One gloved thumb opens and shuts this cap of a 1.5 mL sample tube, 20 million a year. Measure from the centre of the tube's rim.

The mouth is 10.2 mm wide at the rim and narrows smoothly to 8.8 at 2.5 deep. A shoulder at 25° to the axis then opens it to a 9.0 bore by 2.8 deep. The rim is flat out to 12.0 mm diameter; the collar is 12.9 across, and neighbouring tubes stand 13.5 apart.

A strap runs unjoined into the tube's half, 4 wide and 0.35 thick where they meet. Shut, that line is 10.4 from the axis and 0.25 above the rim; laid flat, it is 11.2 from the cap's axis. The cap is made flat, and fed only through the strap.

Opening may take 35 N, shutting 50 N. Vapour at 100 °C lifts with 8 N. Range: −80 to 121 °C.

Everything in this cap has to fill through a 0.35 mm web, so it is kept thin: a 1.0 mm plate, cored 0.9 mm deep inside a skirt that lands on the rim. It is injection moulded in polypropylene, which folds at the web and bears 121 °C.

The hollow plug reaches 3.3 mm down. Its bead is 9.15 mm across, so it is 0.15 tight in the bore and must squeeze 0.35 through the throat. The crest sits 2.9 deep, just under the shoulder, and its 25° flank matches it, so the shoulder pulls the cap down. The plug's wall is 0.6 mm at the waist, and the hollow flares 0.25 a side below that to keep the lip springy. The bead is 0.4 wider than the waist, a 4.4% strip from the tool.

Opposite the strap the outline runs out to a tab 10 mm from the axis. Three 0.7 mm ribs carry the thumb's push to the plug. Thumb forces, and the hold after a long boil, need testing.

CAD program (CadQuery, mm):

```python
"""Cap. The cap on its back, plug up and tab toward +x, its outer face on z = 0 and the tube's rim at z = CAP_H; flat: with the strap as moulded."""

import math
import cadquery as cq

COLLAR_D, COLLAR_H = 13, 1.4
EDGE_R, LIP_R, EDGE_DRAFT = 0.3, 0.4, 6
CATCH = 25
SEAT_DEPTH = 2.9
CAP_H, TAB_X = 1.9, 10
TAB_R = 4  # the outline from above
PLATE = 1
CEILING = 0.8  # the plate inside the plug
SKIRT, CORE_R, CAP_DRAFT = 1, 0.2, 1  # the underside is cored inside a skirt, which lands on the collar
RIBS, RIB_W, RIB_PITCH = 3, 0.7, 1.8  # carry the thumb's push from the tab to the plug
PLUG_D, WAIST_D, PLUG_WALL = 8.85, 8.75, 0.6
FLARE, NOSE_R = 0.25, 0.1  # the hollow widens under the bead, so that the lip stays springy
BEAD_D, BEAD_R = 9.15, 0.4  # the seal and catch: 0.15 tight in the bore, 0.35 through the throat
STRAP_W = 4
ROOT, LEG, WEB = 1, 0.6, 0.35
LOOP_X, LOOP_R = 9.1, 1.5
FOLD_H = (COLLAR_H + CAP_H) / 2
HALF_FLAT = LOOP_X + math.pi / 2 * (LOOP_R - WEB / 2)  # from the axis to mid-web, unfolded


def tan(degrees):
    return math.tan(math.radians(degrees))


def half_strap(flat):
    """One leg and half of the web, toward -x, its outer face starting on z = 0."""
    start, lean = COLLAR_D / 2 - 2 * LIP_R, 0 if flat else FOLD_H - LOOP_R
    leg_top = (-LOOP_X, lean + LEG)
    strap = (
        cq.Workplane("XZ")
        .moveTo(*leg_top)
        .lineTo(-start, ROOT)
        .lineTo(-start, 0)
        .lineTo(-COLLAR_D / 2, 0)
        .lineTo(-LOOP_X, lean)
    )
    if flat:
        run, rise = HALF_FLAT - LOOP_X, LEG - WEB
        strap = (
            strap.lineTo(-HALF_FLAT, 0)
            .lineTo(-HALF_FLAT, WEB)
            .radiusArc(leg_top, -(run**2 + rise**2) / (2 * rise))  # leaves the web level
        )
    else:
        run, drop = LOOP_R - WEB, FOLD_H - lean - LEG
        strap = (
            strap.radiusArc((-LOOP_X - LOOP_R, FOLD_H), LOOP_R)
            .lineTo(-LOOP_X - LOOP_R + WEB, FOLD_H)
            .radiusArc(leg_top, -(run**2 + drop**2) / (2 * run))  # leaves the web upright
        )
    return strap.close().extrude(STRAP_W / 2, both=True)


def outline(inset=0):
    """The round back and the tab, joined by tangent lines."""
    touch = math.acos((COLLAR_D / 2 - TAB_R) / (TAB_X - TAB_R))
    c, s = math.cos(touch), math.sin(touch)
    back, tab, tab_x = COLLAR_D / 2 - inset, TAB_R - inset, TAB_X - TAB_R
    return (
        cq.Workplane("XY")
        .moveTo(back * c, -back * s)
        .lineTo(tab_x + tab * c, -tab * s)
        .threePointArc((tab_x + tab, 0), (tab_x + tab * c, tab * s))
        .lineTo(back * c, back * s)
        .threePointArc((-back, 0), (back * c, -back * s))
        .close()
    )


flat = False

cap = outline().extrude(CAP_H, taper=EDGE_DRAFT)
cap = cap.faces("<Z or >Z").edges().fillet(EDGE_R)

# only the corners at the ribs are rounded
rib_zone = RIB_PITCH * (RIBS - 1) / 2 + RIB_W / 2 + 0.1
pockets = (
    cq.Sketch()
    .face(outline(SKIRT).val())
    .circle(PLUG_D / 2, mode="s")
    .push([(TAB_X / 2, (i - (RIBS - 1) / 2) * RIB_PITCH) for i in range(RIBS)])
    .rect(TAB_X, RIB_W, mode="s")
    .reset()
    .vertices(cq.selectors.BoxSelector((0, -rib_zone, -1), (TAB_X, rib_zone, 1)))
    .fillet(EDGE_R)
)
cap = cap.cut(
    cq.Workplane("XY", origin=(0, 0, CAP_H))
    .placeSketch(pockets)
    .extrude(PLATE - CAP_H, taper=CAP_DRAFT)
)
cap = cap.edges().filter(lambda e: abs(e.Center().z - PLATE) < 1e-6).fillet(CORE_R)

cap = cap.union(half_strap(flat))

bead_x, bead_z = BEAD_D / 2 - BEAD_R, CAP_H + SEAT_DEPTH
flank_x = bead_x + BEAD_R * math.cos(math.radians(CATCH))
flank_z = bead_z - BEAD_R * math.sin(math.radians(CATCH))
nose_z = bead_z + BEAD_R
waist_z = flank_z - (flank_x - WAIST_D / 2) / tan(CATCH)
plug = (
    cq.Workplane("XZ")
    .moveTo(0, CAP_H)
    .lineTo(PLUG_D / 2, CAP_H)
    .lineTo(WAIST_D / 2, waist_z)
    .lineTo(flank_x, flank_z)
    .threePointArc((BEAD_D / 2, bead_z), (bead_x, nose_z))
    .lineTo(0, nose_z)
    .close()
    .revolve(360, (0, 0), (0, 1))
    .edges()
    .filter(lambda e: abs(e.Center().z - waist_z) < 1e-6)
    .fillet(PLUG_WALL)
)
cap = cap.union(plug)

inside = WAIST_D / 2 - PLUG_WALL
hollow = (
    cq.Workplane("XZ")
    .polyline([
        (0, CEILING),
        (inside - (waist_z - CEILING) * tan(CAP_DRAFT), CEILING),
        (inside, waist_z),
        (inside + FLARE, nose_z),
        (0, nose_z),
    ])
    .close()
    .revolve(360, (0, 0), (0, 1))
    .faces("<Z")
    .edges()
    .fillet(LIP_R)
)
cap = cap.cut(hollow)
cap = cap.faces(">Z").edges(cq.selectors.RadiusNthSelector(0)).fillet(NOSE_R)

result = cap
```
